A caster leg is bent from 8 mm round rod, and ball bearings slide onto its straight ends. Nothing on the rod stops a bearing squarely: there is only the start of a bend, with a 10 mm radius at the rod's middle. We need a small part that makes a proper shoulder there.

The bearing is a 608. Its inner ring is 12.5 mm across outside, and the part may touch only that ring, not the seal around it. The ring's face must stand 3 mm from the point where the bend begins. Below that point the part may follow the bend.

The push along the rod reaches 88 N, when the whole mower rests on one caster. The part turns with the leg, in wet grass and grit. It is threaded on by hand. There are four in each mower, so 120,000 a year.

The awkward side is the bend, since a plain ring would touch it at one point and tip. The lower bore therefore flares on a 6 mm radius, the same as the inside of the bend, and sits on the rod along a line.

The upper end is a nose 12 mm in diameter that ends 3 mm above the bend's start. It bears on the 12.5 mm inner ring and stays clear of the seal. Under 88 N its face sees 88 / 61 mm² = 1.4 MPa, which acetal carries easily. Acetal also doesn't rust or swell in the wet.

The bore has 0.06 to 0.1 mm of play all round, so the bush slides on by hand. The foot is 15 mm across and reaches 4.5 mm down the bend, which leaves about 1.5 mm of wall at the flare's edge. At 120,000 a year it is injection moulded, with a single core for the bore.

The part in CadQuery (millimetres):

```python
"""Leg bush. Its nose bears on a bearing's inner ring, and its flared bore sits on the leg's bend, which begins at z = 0."""

import math
import cadquery as cq

LEG_D = 8
LEG_BEND_R = 10
BUSH_L = 3
BUSH_FLARE = (15, 4.5)

(d, depth), bore, bend = BUSH_FLARE, LEG_D / 2 + 0.1, LEG_BEND_R - LEG_D / 2
start, end = (bore, -math.sqrt(bend ** 2 - (LEG_BEND_R - bore) ** 2)), (LEG_BEND_R - math.sqrt(bend ** 2 - depth ** 2), -depth)
mid = (LEG_BEND_R - math.sqrt(bend ** 2 - (depth / 2) ** 2), -depth / 2)

result = (
    cq.Workplane("XZ")
    .polyline([end, (d / 2, -depth), (d / 2 - 0.2, 0), (6, 0.6), (6, BUSH_L), (bore - 0.04, BUSH_L), start])
    .threePointArc(mid, end)
    .close()
    .revolve(360, (0, 0), (0, 1))
)
```
